This hollow shaft carries a robot's forearm in its elbow. Distances in mm run rearward from its front face.
- Forearm: socket of bore 100, 4 deep; nine M6 screws on an 84 circle at ±18° and every 36° from 72° to 288°; a 6 mm pin at 0°.
- Lip seal 100 × 120 × 12 at 6 to 18. The shaft is pushed through it from the front.
- Two bearings of bore 70 at 21 to 37 and 115 to 131.
- Ring gear of bore 70 at 77 to 114.5, with a 12 × 8 × 28 key at 81 to 109.
- Ring nut M68 × 1.5 from 131 to 146. Its bore is 70 as far as 134.8, then 68.5 to 138.5, where a 2 mm O-ring seals.
- A 24 mm hose and four cables pass through; 50 mm must stay clear.
- 1,000 N m bending, 190 N m torque, ±200°, in oil.
- 3,000 a year.

The bore sets the walls, so I start there. At 52 mm it clears the hose and cables and leaves 4.5 mm of steel under the key seat. That thin wall, with bending on top, calls for 42CrMo4, turned from heat-treated tube.

At the front bearing the 70 / 52 section sees 1,000,000 / 23,400 = 43 MPa.

The front collar does two jobs. Its first 4 mm centre the forearm, and the rest is the seal's track, hardened and ground. A cone at the collar's rear end, 1.2 mm high and 2.8 mm long, opens the lip as the shaft is pushed in. An 80 mm shoulder, 2 mm wide, stops the front bearing.

The 70 mm seat runs on to 134.8 so that it, and not the thread, centres the nut. A groove of 65.5 mm then holds the O-ring and gives the thread its run-out. Both bearing seats, track and thread are turned in one chucking. Hardening can move the track, so seats and track are then ground in one set-up and run true to each other.

The model, in FreeCAD:

```python
"""J4 spindle. z runs rearward along its axis, with the front face at z = -211; 0 degrees is +x."""

import FreeCAD as App
import Part
from FreeCAD import Vector
from math import cos, radians, sin, tan

LEAD_IN = 1
PLAY = 0.04  # a pilot or sliding seat is so much under its bore
RAMP = (1.2, 2.8)  # the cone of 23 degrees that leads a lip seal onto its track: height, length
PITCH = {3: 0.5, 4: 0.7, 5: 0.8, 6: 1, 8: 1.25, 10: 1.5, 12: 1.75, 16: 2}


def polar(r, angle):
    return (r * cos(radians(angle)), r * sin(radians(angle)))


def revolved(profile):
    """A body of revolution about z from the corners (r, h) of its section."""
    points = [Vector(r, 0, h) for r, h in profile]
    section = Part.Face(Part.makePolygon(points + points[:1]))
    return section.revolve(Vector(0, 0, 0), Vector(0, 0, 1), 360)


def holes(h, places, d, depth, kind):
    """Blind holes toward +z into the face at h. kind: ream or tap (depth is the thread's).
    They end in the drill's point."""
    if kind == "tap":
        drill, full = d - PITCH[d], depth + 2 * PITCH[d]
    else:
        drill, full = d - 0.2, depth + 1
    tip = drill / 2 * tan(radians(20))
    hole = revolved([(0, 0), (d / 2, 0), (d / 2, depth), (drill / 2, depth), (drill / 2, full), (0, full + tip)])
    return [hole.translated(Vector(x, y, h)) for x, y in places]


def pocket(h, box, stock, r):
    """A milled pocket toward +x with its floor at h, within the box (y0, z0, y1, z1), under so much metal."""
    y0, z0, y1, z1 = box
    body = Part.makeBox(stock, y1 - y0, z1 - z0, Vector(h, y0, z0))
    upright = [e for e in body.Edges if e.BoundBox.XLength > stock / 2]
    return body.makeFillet(r, upright)


BEARING_W = 16  # angular contact ball bearing 71914
J4_BEARING_XS = (-190, -96)
KEY_W, KEY_REACH, KEY_LOW, KEY_HIGH = 12, 38.5, -130, -102
J4_FRONT_SEAL = (100, 120, 12)
SPINDLE_FACE = -211
SPINDLE_END = -66
SPINDLE_BORE = 52
NUT_THREAD = 68
RING_NUT_X = J4_BEARING_XS[1] + BEARING_W
SPINDLE_SCREW_R = 42
SPINDLE_SCREWS = [polar(SPINDLE_SCREW_R, angle) for angle in (18, *range(72, 289, 36), -18)]
SPINDLE_DOWEL = polar(SPINDLE_SCREW_R, 0)
RELIEF_D, RELIEF_W, RELIEF_END = 65.5, 3.2, RING_NUT_X + 7  # an O-ring in the thread's relief seals in the nut's plain bore
NUT_PILOT_END = RELIEF_END - RELIEF_W  # the nut carries a seal's track, so the bearing's seat centres it and not the thread
TRACK_R = (J4_FRONT_SEAL[0] - PLAY) / 2
TRACK_END = J4_BEARING_XS[0] - 2
KEY_FLOOR = KEY_REACH - 8

SPINDLE = revolved([
    # outside
    (TRACK_R - LEAD_IN, SPINDLE_FACE),
    (TRACK_R, SPINDLE_FACE + LEAD_IN),
    (TRACK_R, TRACK_END - RAMP[1]),
    (TRACK_R - RAMP[0], TRACK_END),
    (40, TRACK_END),
    (40, J4_BEARING_XS[0] - LEAD_IN),
    (40 - LEAD_IN, J4_BEARING_XS[0]),
    (35, J4_BEARING_XS[0]),
    (35, NUT_PILOT_END - LEAD_IN),
    (35 - LEAD_IN, NUT_PILOT_END),
    (RELIEF_D / 2, NUT_PILOT_END),
    (RELIEF_D / 2, RELIEF_END),
    (NUT_THREAD / 2, RELIEF_END),
    (NUT_THREAD / 2, SPINDLE_END - LEAD_IN),
    (NUT_THREAD / 2 - LEAD_IN, SPINDLE_END),
    # inside
    (SPINDLE_BORE / 2 + LEAD_IN, SPINDLE_END),
    (SPINDLE_BORE / 2, SPINDLE_END - LEAD_IN),
    (SPINDLE_BORE / 2, SPINDLE_FACE + LEAD_IN),
    (SPINDLE_BORE / 2 + LEAD_IN, SPINDLE_FACE),
])
SPINDLE_CUTS = [
    *holes(SPINDLE_FACE, SPINDLE_SCREWS, 6, 12, "tap"),
    pocket(KEY_FLOOR, (-KEY_W / 2, KEY_LOW, KEY_W / 2, KEY_HIGH), 5, KEY_W / 2 - 0.1),
    *holes(SPINDLE_FACE, [SPINDLE_DOWEL], 6, 9, "ream"),
]

result = SPINDLE.cut(SPINDLE_CUTS)
Part.show(result)
```
